A round board of UV emitters must be carried level inside a curing unit while a fan cools it from below. Positions are from the unit's axis, x right and y to the rear, in mm.

- Supports: four columns, 12 mm in diameter, with M4 threads in their tops at (±110, ±120).
- Emitter board: 350 mm in diameter, about 0.5 kg, with eight 3.2 mm holes on a 169 mm radius, every 45 degrees from the x axis. Its underside lies 10 mm above the column tops.
- The board gives off up to 64 W. Air from a 92 mm fan on the axis must reach its back and get away again.
- A cable plugs into the board's underside at (18, -167) and comes up from below.
- The carrier goes in from above through a round opening of 388 mm diameter.
- Air near the board may reach 75 °C.
- Quantity: 60 a year.

The board needs support near its rim and air everywhere else, which makes the carrier a ring. Its 290 mm bore leaves (145 / 175)² = 69% of the board's back open to the fan.

Outside it measures 360 mm, so it drops through the 388 mm opening with 14 mm to spare all round. The 35 mm width takes both hole patterns: the columns lie 163 mm from the axis and the board's fixings 169 mm.

The ring is laser-cut from 3 mm 5052 sheet and stays flat, with no bends. Eight 4.2 mm holes take pressed-in M3 standoffs, 10 mm long. They leave 7 mm between ring and board. That gap clears the column screws' heads and gives the air a way out of 2π x 145 x 7 = 64 cm².

At the front, a notch 24 mm wide, cut in to 158 mm from the axis, lets the cable up to its plug. At least 13 mm of ring remains behind it.

CAD program (FreeCAD, mm):

```python
"""Source plate. Open in the middle, so that the fan's air reaches the board."""

import FreeCAD as App
import Part
from FreeCAD import Vector
from math import cos, radians, sin


def polar(r, angles):
    return [(r * cos(radians(a)), r * sin(radians(a))) for a in angles]


def corners(x, y):
    return [(-x, -y), (x, -y), (x, y), (-x, y)]


CLEAR = {3: 3.4, 4: 4.5, 5: 5.5}  # clearance holes
LED_SCREWS = polar(169, range(0, 360, 45))
LED_PLUG = (18, -167)
SOURCE_R, SOURCE_BORE_R, SOURCE_T, SOURCE_NOTCH = 180, 145, 3, (24, 44, 4)
STANDOFF_D = {3: 4.2, 4: 7.1}
POSTS = corners(110, 120)

plate = Part.makeCylinder(SOURCE_R, SOURCE_T)
bore = Part.makeCylinder(SOURCE_BORE_R, SOURCE_T)

width, length, radius = SOURCE_NOTCH
notch = Part.makeBox(width, length, SOURCE_T,
                     Vector(LED_PLUG[0] - width / 2, -SOURCE_R - length / 2, 0))
upright = [e for e in notch.Edges if e.BoundBox.ZLength > SOURCE_T / 2]
notch = notch.makeFillet(radius, upright)

holes = []
for d, places in ((STANDOFF_D[3], LED_SCREWS), (CLEAR[4], POSTS)):
    for x, y in places:
        holes.append(Part.makeCylinder(d / 2, SOURCE_T, Vector(x, y, 0)))

result = plate.cut([bore, notch] + holes).removeSplitter()
Part.show(result)
```
